Outer shell of an RJ45 jack, V-0, a million a year. Datum: middle of its lower front edge, y rearward, z up. It clips by hand from behind into a keystone opening: face 14.5 x 16, wall 1.5 thick, front at y 8.0, edges at z 0 and 19.3. Plugs enter latch down, pushing 22 N, pulling 50 N. Eight 0.45 springs, 1.02 apart, rest their tips at y 10.7, z 8.1. From the rear they slide in with a carrier (12 wide to z 12.1, 8 wide to 9.3), a 1.0 board on z 13.6 (11 wide at y 4, 12 from y 5.5, 13.4 from y 14.5 to 27.5; solder tails up to z 15.05) and a wire block: 12.8 wide over its flange at z 8.8, 13.9 above z 11.15, barbs at x ±7.25, y 13, z 11.3 to 13.1. Wiring lifts the board, 190 N a side. A label 13.5 x 3.6 and 0.1 thick is glued to each side, its middle at y 20.9, z 13.2. Cables mustn't foul the release.

The panel latch decides the material. Its arm is 1.2 thick and 8.7 long, and must dip 1.0 to free the barb. That strains it by at least 1.5 × 1.2 × 1.0 / 8.7² = 2.4%, so I mould the shell in V-0 polycarbonate, with two halves and four slides.

A fixed lug takes the opening's lower edge. Ribs 1.0 wide on each side, at y 9.7, stop the shell against the wall's back when a cord is pulled. A three-sided guard behind the latch keeps cables away.

The plug's latch catches behind two shoulders at y 1.7, and its body stops on steps at y 8.0. Behind them a comb with slots 0.6 wide keeps the springs apart. Its thin teeth are only 0.9 high so that they fill. A plug lifts the tips above them, to z 9.5, where teeth on the carrier keep the springs apart.

The rear is a tapered tray. Rails carry the wire block, ledges at z 14.7 to 14.8 back the board while wires are pressed in, and windows raked by 15 degrees catch the barbs. The tray's corners are rounded, since polycarbonate cracks at a notch.

The part in CadQuery (millimetres):

```python
"""Housing."""

from math import cos, radians, sin, tan

import cadquery as cq

DRAFT, PLAY = 0.5, 0.1
RAKE = 15  # degrees by which the windows' rear faces are undercut, so that a pull draws the block's barbs in
NOSE_W, NOSE_H, NOSE_R = 14.5, 16.0, 0.6
BODY_W, BODY_L, BACK_Y, SEAM_Z = 16.5, 28.8, 14.1, 8.9
CATCH_Y, RIB_Y = 8.0, 9.7
CROWN_Y, CROWN_Z, CHIN_Y, CHIN_Z = 3.4, 16.3, 11.8, 2.7
GUARD_Y, GUARD_Z, GUARD_WALL, GUARD_FLOOR, GUARD_R = (16.8, 21.6), 20.1, 1.2, 17.0, 0.4
GUARD_STEP, STEP_Z = 0.1, 19.5
LUG_W, LUG = 10.0, [(6.5, 0), (7.6, -1.5), (CATCH_Y, -1.5), (CATCH_Y, 0)]
LATCH_W = 9.0
LATCH_ROOT = 16.7
LATCH_R = 0.7
LATCH_Z, LATCH_BARB = (18.1, 19.3), 20.3
LATCH_TIP = [(RIB_Y, LATCH_Z[0]), (5.6, 18.2), (5.6, 18.6), (7.8, LATCH_BARB), (CATCH_Y, LATCH_BARB), (CATCH_Y, LATCH_Z[1])]
LATCH_HEEL = [(17.8, LATCH_Z[1]), (20.8, 18.0), (GUARD_Y[1], GUARD_FLOOR)]
BADGE, BADGE_Z, RECESS = (12.0, 3.4, 0.5), 13.5, 0.15
GRIP, GRIP_GROOVE, GRIP_R = [(18.3, 16.6), (27.8, 16.6), (27.8, 19.1), (21.6, 19.1)], 0.5, 0.6
FLUTE_Y = (10.75, 13.05)
WINDOW_Y, WINDOW_Z, CORE_Z = (12.35, FLUTE_Y[1]), (11.1, 14.8), (5.0, 9.5)
CORE_X = 5.4  # floor of the cored pocket
LABEL = (13.5, 3.6)
LABEL_R = 0.5
LABEL_AT = (20.9, 13.2)
LABEL_GAP = 0.15
SOCKET_W, SOCKET_Z, PITCH, PINS = 12.0, (3.9, 10.8), 1.02, range(1, 9)
NOTCH_W, NOTCH_Z, KEY_W, KEY_Z = 6.3, 2.3, 4.06, (0.3, 1.15)
SHOULDER_Y, STOP_Y, STOP_Z = 1.7, 8.0, 4.8  # a plug measures 5.89 from catch to stop, and has 0.4 of end play
COMB_Y = 9.7  # clears the plug's front, which stands up to 1.45 ahead of its stop faces
PASSAGE_W, PASSAGE_Z = 6.5, (1.05, 4.05)
PLUG_NOSE_Y, PLUG_NOSE_Z = 10.5, 6.4
HOLLOW_X, HOLLOW_Z = (4.3, 7.15), (PASSAGE_Z[0], CHIN_Z + 0.1)
COMB_W, COMB_SLOT, COMB_MOUTH, MOUTH_Y, MOUTH_H, WELL_Y, WELL_Z = 8.6, 0.6, 0.9, (11.2, 11.8), 0.6, 12.3, 7.6
TOOTH_H = 0.9  # such thin teeth fill no higher, so teeth on the carrier carry the slots on upward
FRONT_WALL, ROOM_W, ROOM_Z = 1.2, 12.4, (11.2, 15.3)
SHELF_Z, CLAMP_Y, CLAMP_Z = 11.75, (4.8, 5.8), 14.75
RAIL_X, RAIL_Z, TRACK_X, LEDGE_X, LEDGE_Z, ROOF_Z = 6.5, 11.05, 7.05, 6.35, 14.8, 15.45
REBATE_Y, REBATE_Z = 27.7, 15.7
CORNER_R, RAIL_R = 0.5, 0.3  # PC cracks at a notch: half a wall in the corners, a quarter at the rails' roots
OVERTRAVEL = 0.2  # the block can go so far past its place, so that its barbs always drop in
ROW_Y = 21.1
FLANGE_Z = 7.75
CATCH_W = 1.7
PANEL_Y, PANEL_Z, PANEL_DEPTH = (2.1, 6.1), (8.3, 10.7), 0.5
BOARD_Z = 13.6
WIRE = 0.45
BEND_R = 1.0
LEAN = 22
BOW = (2.7, 12.65)
TIP_Y = 10.7
SLOPE, UNDERCUT, S, C = tan(radians(DRAFT)), tan(radians(RAKE)), sin(radians(LEAN)), cos(radians(LEAN))
SIDE = BODY_W / 2
LAND_X, LAND_Z = (v - (BODY_L - BACK_Y) * SLOPE for v in (TRACK_X, LEDGE_Z))
TIP_Z = BOW[1] - BEND_R / C - (TIP_Y - BOW[0]) * S / C
COMB_Z = TIP_Z - WIRE / 2 * C


def across(y):
    """The x-z plane at y, which looks to the front."""
    return cq.Workplane("XZ", origin=(0, y, 0))


def level(z):
    """The x-y plane at z."""
    return cq.Workplane("XY", origin=(0, 0, z))


def span(plane, u, v):
    """A rectangle from u[0] to u[1] and v[0] to v[1]; a single number for u is a centred width."""
    u = u if isinstance(u, tuple) else (-u / 2, u / 2)
    return plane.moveTo(sum(u) / 2, sum(v) / 2).rect(u[1] - u[0], v[1] - v[0])


def drafted(plane, u, v, depth, draft=DRAFT):
    """A block on the rectangle u by v, which narrows over its depth."""
    u = u if isinstance(u, tuple) else (-u / 2, u / 2)
    inset = abs(depth) * tan(radians(draft))
    base = span(plane, u, v).workplane(offset=depth)
    return span(base, (u[0] + inset, u[1] - inset), (v[0] + inset, v[1] - inset)).loft(ruled=True)


def profile(width, *points):
    """A prism of the given width, centred on the y-z plane, with its outline through the points."""
    return cq.Workplane("YZ").polyline(points).close().extrude(width / 2, both=True)


def mirrored(*half):
    """A half outline and its mirror image about u = 0."""
    return (*half, *((-u, v) for u, v in half[::-1]))


def drafted_track(start, depth, *half):
    """A drafted body from y = start forward; its half outline is given as (u, v, corner radius)."""
    middle = (half[0][1] + half[-1][1]) / 2
    sections = []
    for y, inset in ((start, 0), (start - depth, depth * SLOPE)):
        corners = [(u - inset, v + (inset if v < middle else -inset), radius) for u, v, radius in half]
        points = mirrored(*((u, v) for u, v, _ in corners))
        wire = cq.Wire.makePolygon([cq.Vector(u, y, v) for u, v in points], close=True)
        for u, v, radius in corners:
            if radius:
                pair = [p for p in wire.Vertices() if abs(abs(p.X) - u) < 1e-4 and abs(p.Z - v) < 1e-4]
                wire = wire.fillet2D(radius - inset, pair)
        sections.append(wire)
    return cq.Workplane(obj=cq.Solid.makeLoft(sections, True))


def top(y):
    """Height of the housing's top, which is drafted toward the front."""
    return CROWN_Z + (y - CROWN_Y) * SLOPE


def seam(y):
    """Height of the drafted joint between the housing's walls and the block's flange."""
    return SEAM_Z + (y - BACK_Y) * SLOPE


def tray():
    """The tapered track that the block slides into: rails carry the block, ledges back the board."""
    return drafted_track(
        BODY_L, BODY_L - BACK_Y,
        (RAIL_X, PANEL_Z[0], 0), (RAIL_X, RAIL_Z, 0), (TRACK_X, RAIL_Z, RAIL_R),
        (TRACK_X, LEDGE_Z, CORNER_R), (LEDGE_X, LEDGE_Z, 0), (LEDGE_X, ROOF_Z, CORNER_R),
    )


def round_pocket(u, v, end):
    """A drafted pocket with round corners, from the back of the nose forward to y = end."""
    return drafted(across(BACK_Y), u, v, BACK_Y - end).edges("not >Y").fillet(CORNER_R)


def side_panels():
    """Three shallow pockets in each side, which run across the joint."""
    pockets = cq.Workplane("YZ", origin=(SIDE, 0, 0))
    pockets = span(pockets, (ROW_Y - PANEL_Y[1], ROW_Y - PANEL_Y[0]), PANEL_Z)
    pockets = span(pockets, (ROW_Y + PANEL_Y[0], ROW_Y + PANEL_Y[1]), PANEL_Z)
    pockets = span(pockets, (ROW_Y - CATCH_W / 2, ROW_Y + CATCH_W / 2), (FLANGE_Z, PANEL_Z[1]))
    return pockets.extrude(-PANEL_DEPTH).mirror("YZ", union=True)


def socket():
    """The room for the plug's body, nose and latch."""
    return (
        drafted(across(0), SOCKET_W, SOCKET_Z, -COMB_Y)
        # the steps that stop the plug
        .cut(span(across(STOP_Y), SOCKET_W, (SOCKET_Z[0], STOP_Z)).extrude(STOP_Y - COMB_Y))
        .union(span(across(STOP_Y), NOTCH_W, (SOCKET_Z[0] + STOP_Y * SLOPE, PLUG_NOSE_Z)).extrude(STOP_Y - PLUG_NOSE_Y))
        .union(span(across(0), NOTCH_W, (NOTCH_Z, PASSAGE_Z[1])).extrude(-SHOULDER_Y))
        .union(profile(KEY_W, (0, KEY_Z[0]), (SHOULDER_Y, KEY_Z[1]), (SHOULDER_Y, NOTCH_Z), (0, NOTCH_Z)))
    )


def hook_windows():
    """The two windows that the block's barbs spring into; their rear faces are raked."""
    inner, outer = ROOM_W / 2 - PLAY, NOSE_W / 2
    return (
        level(WINDOW_Z[0])
        .polyline([(inner, WINDOW_Y[0]), (outer, WINDOW_Y[0]), (outer, WINDOW_Y[1]),
                   (inner, WINDOW_Y[1] - (outer - inner) * UNDERCUT)])
        .close()
        .extrude(WINDOW_Z[1] - WINDOW_Z[0])
        .mirror("YZ", union=True)
    )


# Nose, body, and the finger guard with a fine step inside each side wall
nose = (
    profile(NOSE_W, (0, 0), (RIB_Y, 0), (RIB_Y, top(RIB_Y)), (CROWN_Y, CROWN_Z), (0, NOSE_H))
    .edges()
    .filter(lambda e: abs(e.tangentAt(0).y) > 0.9)
    .fillet(NOSE_R)
)
body = profile(
    BODY_W, (RIB_Y, 0), (CHIN_Y, 0), (BACK_Y, CHIN_Z), (BACK_Y, SEAM_Z), (BODY_L, seam(BODY_L)), (BODY_L, GUARD_Z),
    (GUARD_Y[1], GUARD_Z), (GUARD_Y[0], top(GUARD_Y[0])), (RIB_Y, top(RIB_Y)),
)
guard_rim = cq.selectors.BoxSelector(
    (-NOSE_W / 2, GUARD_Y[1], GUARD_Z - 0.05), (NOSE_W / 2, BODY_L - GUARD_WALL / 2, GUARD_Z + 0.05)
)
housing = (
    nose.union(body)
    .cut(span(level(GUARD_Z), BODY_W - 2 * (GUARD_WALL - GUARD_STEP), (BACK_Y, BODY_L - GUARD_WALL)).extrude(STEP_Z - GUARD_Z))
    .edges(guard_rim)
    .fillet(GUARD_R)
    .cut(drafted(level(STEP_Z), BODY_W - 2 * GUARD_WALL, (BACK_Y, BODY_L - GUARD_WALL), GUARD_FLOOR - STEP_Z, 2 * DRAFT))
)

# Panel latch and fixed lug
gap_top = LATCH_Z[0] - (LATCH_ROOT - RIB_Y) * SLOPE
latch = (
    profile(LATCH_W, *LATCH_TIP, *LATCH_HEEL, (GUARD_Y[1], NOSE_H), (BACK_Y, NOSE_H), (BACK_Y, top(BACK_Y)),
            (LATCH_ROOT, top(LATCH_ROOT)), (LATCH_ROOT, gap_top))
    .edges("|X")
    .filter(lambda e: abs(e.Center().y - LATCH_ROOT) < PLAY)
    .fillet(LATCH_R)
)
housing = housing.union(latch).union(profile(LUG_W, *LUG))

# Socket and the recess over it
badge = across(0).center(0, BADGE_Z).rect(*BADGE[:2]).extrude(-RECESS).edges("|Y").fillet(BADGE[2])
housing = housing.cut(socket()).cut(badge)

# Passage behind the shoulders that catch the plug's latch, and a hollow on each side of it
hollows = (
    drafted(across(BACK_Y), HOLLOW_X, HOLLOW_Z, BACK_Y - FLUTE_Y[0])
    .union(round_pocket((HOLLOW_X[0], ROOM_W / 2), HOLLOW_Z, SHOULDER_Y))
    .mirror("YZ", union=True)
)
housing = housing.cut(drafted(across(BACK_Y), PASSAGE_W, PASSAGE_Z, BACK_Y - SHOULDER_Y)).cut(hollows)

# Tray and the stepped room in the nose
hooks = drafted_track(
    BACK_Y, BACK_Y - WINDOW_Y[0] + OVERTRAVEL, (LAND_X, ROOM_Z[0], RAIL_R - PLAY), (LAND_X, LAND_Z, CORNER_R)
)
housing = (
    housing.cut(tray())
    .cut(span(across(BODY_L), 2 * TRACK_X, (FLANGE_Z, REBATE_Z)).extrude(BODY_L - REBATE_Y + OVERTRAVEL))
    .cut(hooks)
    .cut(round_pocket(ROOM_W, (SHELF_Z, ROOM_Z[1]), CLAMP_Y[0]))  # carrier and solder tails
    .cut(round_pocket(ROOM_W, (SHELF_Z, CLAMP_Z), FRONT_WALL))  # the board's front edge
)
for floor, end in ((WELL_Z, WELL_Y), (COMB_Z - (BACK_Y - TIP_Y) * SLOPE, FRONT_WALL)):  # well behind the comb, and springs
    housing = housing.cut(drafted(across(BACK_Y), COMB_W, (floor, BOARD_Z), BACK_Y - end))
# ramp that leads the board under the roof
housing = housing.union(
    profile(ROOM_W, (CLAMP_Y[0], CLAMP_Z - (BACK_Y - CLAMP_Y[0]) * SLOPE), (CLAMP_Y[1], ROOM_Z[1]), (CLAMP_Y[0], ROOM_Z[1]))
)

# Comb that seats the springs' tips and keeps them apart; its slots are flared to the rear and to the top
comb_h = COMB_Z + TOOTH_H - WELL_Z
throat = COMB_SLOT / 2 + (MOUTH_Y[0] - COMB_Y) * SLOPE
slot = (
    level(WELL_Z)
    .polyline(mirrored((COMB_SLOT / 2, COMB_Y), (throat, MOUTH_Y[0]), (COMB_MOUTH / 2, MOUTH_Y[1])))
    .close()
    .extrude(comb_h)
)
flare = (
    across(COMB_Y)
    .center(0, COMB_Z + TOOTH_H)
    .polyline([(-COMB_MOUTH / 2, 0), (0, -MOUTH_H), (COMB_MOUTH / 2, 0)])
    .close()
    .extrude(COMB_Y - BACK_Y)
)
comb = span(level(WELL_Z), COMB_W, (COMB_Y, MOUTH_Y[1])).extrude(comb_h)
for pin in PINS:
    place = ((pin - (len(PINS) + 1) / 2) * PITCH, 0, 0)
    comb = comb.cut(slot.translate(place)).cut(flare.translate(place))
housing = housing.union(comb)

# Each side: flute behind the stop rib, hook window, cored pocket, grip groove and label recess
housing = housing.cut(side_panels()).cut(hook_windows())
flank = cq.Workplane("YZ", origin=(SIDE, 0, 0))
for heights, floor in (((CORE_Z[1], GUARD_Z), NOSE_W / 2), (CORE_Z, CORE_X)):
    pocket = span(cq.Workplane("YZ", origin=(SIDE, 0, 0)), FLUTE_Y, heights).extrude(floor - SIDE)
    housing = housing.cut(pocket).cut(pocket.mirror("YZ"))
grip = flank.polyline(GRIP).close().extrude(-RECESS).edges("|X").fillet(GRIP_R)
grip_land = (
    cq.Workplane("YZ", origin=(SIDE, 0, 0))
    .polyline(GRIP)
    .close()
    .offset2D(-GRIP_GROOVE)
    .extrude(-RECESS)
    .edges("|X")
    .fillet(GRIP_R - GRIP_GROOVE)
)
label = (
    cq.Workplane("YZ", origin=(SIDE, 0, 0))
    .center(*LABEL_AT)
    .rect(LABEL[0] + 2 * LABEL_GAP, LABEL[1] + 2 * LABEL_GAP)
    .extrude(-RECESS)
    .edges("|X")
    .fillet(LABEL_R + LABEL_GAP)
)
for recess in (grip.cut(grip_land), label):
    housing = housing.cut(recess).cut(recess.mirror("YZ"))

result = housing
```
